Two M4 set screws hold a belt's end down in a toothed seat. Something between them and the belt has to spread their force.

- The belt is 30 mm wide. Its smooth back faces up, and 30 mm of its length lies in the clamp.
- The clamp's window is 30.6 mm wide, and 3.34 mm of height is free above the belt. The piece slides in from the open end after the belt.
- The set screws press from above, 9 mm either side of the belt's middle, halfway along the clamp.
- The belt pulls with up to 900 N, and its tooth flanks lean 7°, so it tries to climb out.
- Dry indoor use; 600 a year.

A flat plate does this job, and laser-cut sheet gives it in one step. I take the 3 mm galvanised steel: the points of the set screws would dig into aluminium, and the zinc is enough indoors.

The plate is 30 by 30 mm, so it covers all the belt in the clamp and slides in with 0.3 mm each side. At 3.04 mm thick it leaves 0.3 mm of height for fitting. The corners are rounded by 1 mm.

Without friction, flanks of 7° lift the belt with 900 × tan 7° = 110 N. Spread over the plate and held at two points 18 mm apart, that bends it with about 80 N mm, or 2 MPa. The rest of its strength is there for the screws' preload.

The part in CadQuery (millimetres):

```python
"""Y pressure plate."""

import cadquery as cq

SHEET = 3.04
BELT_CLAMP = dict(length=30)
YA = dict(belt_width=30)

axis = YA

plate = (
    cq.Workplane("XY")
    .box(BELT_CLAMP["length"], axis["belt_width"], SHEET, centered=(True, True, False))
    .edges("|Z")
    .fillet(1)
)

result = plate
```
